A microplate dispenser primes its pumps into this open trough, which must catch the liquid, drain it and lift out for cleaning; 400 are needed a year. Measure x from the left wall of its bay, y from the deck's front edge and z from the bench. The bay is 97 mm wide and open at the front, and ends at y = 112; between y = 72 and 96 its left wall steps out to x = -15. Ledges at z = 8, 4 mm wide and running from y = 14 to 70, carry the trough at both sides. Five loose channels with lips 1.2 mm thick rest across it: two 19 mm wide at x = 16.5 and 37, and three 13 mm wide at x = 56.5, 71.5 and 86.5. They hang 13 mm deep, and a saddle passes over everything at z = 33. An M10 x 1 hose barb with 7.5 mm bore and 6 mm of thread enters from the left at y = 103, z = 13.7. Its hexagonal collar, 13 mm across flats, holds a captive seal against the trough. The barb passes through an opening in the bay's wall that is closed above z = 22.5, and is unscrewed from below before the trough is lifted.

The part needs a wet, washable basin with a low outlet, so I mould it in polypropylene, with 2 mm walls and 1 degree of draft.

- **Fit:** about 0.9 mm of room to the bay's walls, draft included, lets it lift out once the barb is unscrewed. The rim at z = 30.5 leaves 2.5 mm under the saddle.
- **Channels:** notches 1.2 mm deep in the front and rear walls take the lips flush with the rim. They are 0.4 mm wider than the lips.
- **Drain:** the floor falls about 0.8 mm from front to rear. It ends level with the bottom of the barb's bore, at about z = 10, so little liquid stays behind.
- **Thread:** the rear left corner is solid for 6 mm behind the outer wall. A pad under it reaches down to z = 6.8 and leaves 1.9 mm under the M10 thread; at the general underside of z = 8 only 0.7 mm would remain. The hole is drilled and tapped in a jig after moulding.
- **Seal:** the collar needs 6.5 mm of flat round the hole's axis, but the moulded wall is flat for only 5.1 mm to the rear, where the corner's round begins, and 5.7 mm to the front. On it, the collar's rear edge would stand about 0.3 mm off. So the jig also spot-faces the hole, 16 mm across to clear the collar's corners and 0.5 mm deep, which takes the flat to 6.8 mm at the rear. The barb sits that much deeper: about 5.5 mm of its thread hold, and its end stands 0.5 mm into the basin.

An apron hangs under the front wall.

The model, in FreeCAD:

```python
"""Trough. The bay's left wall lies at x = 162 here; y and z are the brief's."""

import math
import FreeCAD as App
import Part
from FreeCAD import Vector

DRAFT = 1
LEAN = math.tan(math.radians(DRAFT))
SKIRT_Z = 3
BAY = [(162, -5), (259, -5), (259, 112), (147, 112), (147, 96), (162, 72)]
TROUGH_Y, TROUGH_Z, TROUGH_WALL, LEDGE_Z = 8, 30.5, 2, 8
DRAIN_Y = 103
DRAIN_Z = 13.7
DRAIN_M = 10
DRAIN_BOSS = 6
DRAIN_TAP = 8
DRAIN_FACE, DRAIN_FACE_DEPTH = 16, 0.5  # spot face for the barb's seal; it cuts into the corner's round
WIDE_CHANNELS, NARROW_CHANNELS = (178.5, 199), (218.5, 233.5, 248.5)
WIDE_W = 19
NARROW_W = 13
CHANNEL_T = 1.2
PITCH = {2: 0.4, 2.5: 0.45, 3: 0.5, 4: 0.7, 5: 0.8, 6: 1, 10: 1, 20: 1}  # M10 and M20 are fine threads


def rect(u, v, r=0):
    return [(u[0], v[0], r), (u[1], v[0], r), (u[1], v[1], r), (u[0], v[1], r)]


def about(middle, size):
    return middle - size / 2, middle + size / 2


def outline(corners, z, inset=0):
    """A counterclockwise polygon at height z, its sides moved in by inset; a third number rounds its corner."""
    points = [Vector(x, y, z) for x, y, r in corners]
    up = Vector(0, 0, 1)
    starts, ends, arcs = [], [], []
    for k, (x, y, r) in enumerate(corners):
        a = (points[k] - points[k - 1]).normalize()
        b = (points[(k + 1) % len(points)] - points[k]).normalize()
        turn = a.cross(b).z
        side = 1 if turn > 0 else -1
        inward = (up.cross(a) + up.cross(b)) * (1 / (1 + a.dot(b)))
        p = points[k] + inward * inset
        if r:
            radius = r - side * inset
            trim = radius * abs(turn) / (1 + a.dot(b))
            middle = p + inward * (side * radius * (1 - 1 / inward.Length))
            starts.append(p - a * trim)
            ends.append(p + b * trim)
            arcs.append(Part.Arc(starts[-1], middle, ends[-1]).toShape())
        else:
            starts.append(p)
            ends.append(p)
            arcs.append(None)
    edges = []
    for k, arc in enumerate(arcs):
        if arc:
            edges.append(arc)
        edges.append(Part.LineSegment(ends[k], starts[(k + 1) % len(starts)]).toShape())
    return Part.Wire(edges)


def tapered(corners, span):
    """An outline extruded from z = span[0] to span[1], drawn in by the draft."""
    inset = abs(span[1] - span[0]) * LEAN
    return Part.makeLoft([outline(corners, span[0]), outline(corners, span[1], inset)], True, True)


def prism(points, way):
    return Part.Face(Part.makePolygon(points + points[:1])).extrude(way)


def block(x, y, z):
    return Part.makeBox(x[1] - x[0], y[1] - y[0], z[1] - z[0], Vector(x[0], y[0], z[0]))


def tapped(m, start, end):
    """A blind thread, its tap drill two pitches deeper."""
    core, floor = m - PITCH[m], end + 2 * PITCH[m]
    thread = Part.makeCylinder(m / 2, end - start, Vector(0, 0, -end))
    drill = Part.makeCylinder(core / 2, floor - end, Vector(0, 0, -floor))
    tip = Part.makeCone(0, core / 2, 0.3 * core, Vector(0, 0, -floor - 0.3 * core))
    return thread.multiFuse([drill, tip]).removeSplitter()


def bay(grow, front):
    """The trough bay's outline, moved out by grow."""
    shifts = [(-1, 0), (1, 0), (1, 1), (-1, 1), (-1, -0.3), (-1, -0.3)]
    corners = [(x + a * grow, y + b * grow) for (x, y), (a, b) in zip(BAY, shifts)]
    return [(x, front if k < 2 else y) for k, (x, y) in enumerate(corners)]


def trough_plan(inset):
    return [(x, y, r) for (x, y), r in zip(bay(-0.4 - inset, TROUGH_Y + inset), (3.5 - inset,) * 4 + (4 - inset, 4 + inset))]


def trough_body(inset=0):
    body = tapered(trough_plan(inset), (TROUGH_Z, LEDGE_Z + inset if inset else LEDGE_Z - 1.2))
    if inset:  # the floor falls to the drain, whose boss fills the rear left corner
        section = [(0, 0), (120, 0), (120, LEDGE_Z + inset - 0.1), (0, LEDGE_Z + inset + 0.9)]
        body = body.cut(prism([Vector(140, y, z) for y, z in section], Vector(130, 0, 0))).removeSplitter()
        floor = min(body.Faces, key=lambda f: f.CenterOfMass.z)
        body = body.makeFillet(0.8, floor.Edges)
        body = body.cut(tapered(rect((140, DRAIN.Base.x + DRAIN_BOSS), (85, 120)), (LEDGE_Z, DRAIN_Z + 7)))
    else:  # a pad under the drain's thread, and an apron under the front wall
        below = [(140, 0), (270, 0), (270, 120), (161, 120), (161, 90), (140, 90)]
        body = body.cut(prism([Vector(x, y, 0) for x, y in below], Vector(0, 0, LEDGE_Z)))
        apron = rect((BAY[0][0] + 4.5, BAY[1][0] - 4.5), (TROUGH_Y + 0.5, TROUGH_Y + 1.7))
        body = body.fuse(tapered(apron, (LEDGE_Z, SKIRT_Z)))
    return body.removeSplitter()


CHANNELS = [(x, WIDE_W) for x in WIDE_CHANNELS] + [(x, NARROW_W) for x in NARROW_CHANNELS]
DRAIN = App.Placement(
    Vector(BAY[3][0] + 0.4 + (TROUGH_Z - DRAIN_Z) * LEAN, DRAIN_Y, DRAIN_Z),
    App.Rotation(Vector(0, 1, 0), Vector(LEAN, 0, -1), Vector(-1, 0, -LEAN), "ZXY"),
)

trough = trough_body().cut(trough_body(TROUGH_WALL))
for x, w in CHANNELS:
    trough = trough.cut(block(about(x, w + 0.4), (0, 120), (TROUGH_Z - CHANNEL_T, TROUGH_Z + 1)))

spot_face = Part.makeCylinder(DRAIN_FACE / 2, DRAIN_FACE_DEPTH + 1, Vector(0, 0, -DRAIN_FACE_DEPTH))
for tool in (tapped(DRAIN_M, -1, DRAIN_TAP), spot_face):
    trough = trough.cut(tool.transformed(DRAIN.toMatrix()))

result = trough.removeSplitter()
Part.show(result)
```
